In each joint of a robot a spring drops a steel pin into the path of a braked four-armed star, and this part guides the pin, carries its solenoid and takes the blow: 0.2 J, then up to 175 N along the star's path. Heights count from the bearing plate and positions from the pin's axis, outward from the shaft: the star's arms sweep at 1.8 to 3.8 mm and end 0.5 mm short of the axis; the pin, 7.92 mm thick with an 8.8 mm collar 7 mm above its tip, drops from 4.3 to 1.3 mm; the solenoid has an M10 x 1 nose 4 mm long and seats at 19.5 mm, inside a 15 mm hole in a circuit board. The plate offers 4 mm holes, 2.8 deep, at 4 mm out and 6.5 to either side, and M2.5 threads at 4 out and 12 to either side; 30,000 are needed a year.

At 30,000 a year a pressed and sintered steel part pays for its tool. Every step faces up or down, so it presses in one direction; only the 8 mm bore is reamed and the M10 x 1 thread tapped.

A 13 mm tower holds the solenoid and starts at 4.3 mm, so the star passes 0.5 mm beneath it. The foot, 8 x 31 mm and 6.5 mm high, begins at the pin's axis, just outside the star. The bore leaves a half-round seat in its edge, which backs the dropped pin at the height of the blow. Two 3.9 mm pegs, 2.5 mm long, lead the force into the plate, so the M2.5 screws only hold the part down. A step at 8.3 mm catches the collar after 3 mm of travel.

The model, in OpenSCAD:

```openscad
// Brake guide. The star passes under its tower. Its foot backs the dropped pin right behind the blow, and two pegs lead that into the bearing plate.

$fn = 96;

eps = 0.01;

RUN = 0.1;
// brake pin, lifted, above the bearing plate
PIN_Z = 4.3;
PIN_R = 4;
PIN_LENGTH = 7;
PIN_COLLAR = 0.7;
PIN_STROKE = 3;
PIN_SPRING = 3.5;
SOLENOID_R = 6.5;
SOLENOID_NOSE = 4;
NOSE_THREAD = 10;
NOSE_PITCH = 1;
// the guide's screws from the brake pin, and its foot's height
SOLENOID_FEET = [[4, 12], [4, -12]];
SOLENOID_FOOT = 6.5;
GUIDE_FOOT = [8, 31];
GUIDE_FOOT_R = 3.5;
GUIDE_PEGS = [[4, 6.5], [4, -6.5]];
GUIDE_PEG = 4;
GUIDE_PEG_LENGTH = 2.5;
SPRING_Z = PIN_Z + PIN_LENGTH + PIN_COLLAR;
NOSE_Z = SPRING_Z + PIN_SPRING;
GUIDE_TOP = NOSE_Z + SOLENOID_NOSE;
GUIDE_STEP = PIN_Z + PIN_LENGTH - PIN_STROKE;
SCREW_HOLE = 2.9;  // M2.5 clearance

module guide_foot() {
    translate([0, -GUIDE_FOOT[1] / 2])
        offset(r = GUIDE_FOOT_R)
            offset(delta = -GUIDE_FOOT_R)
                square(GUIDE_FOOT);
}

module guide() {
    difference() {
        union() {
            linear_extrude(SOLENOID_FOOT)
                guide_foot();
            translate([0, 0, PIN_Z])
                cylinder(r = SOLENOID_R, h = GUIDE_TOP - PIN_Z);
            for (p = GUIDE_PEGS)
                translate([p[0], p[1], -GUIDE_PEG_LENGTH])
                    cylinder(d = GUIDE_PEG - RUN, h = GUIDE_PEG_LENGTH + eps);
        }

        // pin bore, spring bore and nose thread
        translate([0, 0, -eps])
            cylinder(r = PIN_R, h = GUIDE_TOP + 2 * eps);
        translate([0, 0, GUIDE_STEP])
            cylinder(d = NOSE_THREAD - NOSE_PITCH, h = GUIDE_TOP - GUIDE_STEP + eps);
        translate([0, 0, NOSE_Z - 2 * NOSE_PITCH])
            cylinder(d = NOSE_THREAD, h = SOLENOID_NOSE + 2 * NOSE_PITCH + eps);

        for (p = SOLENOID_FEET)
            translate([p[0], p[1], -eps])
                cylinder(d = SCREW_HOLE, h = SOLENOID_FOOT + 2 * eps);
    }
}

guide();
```
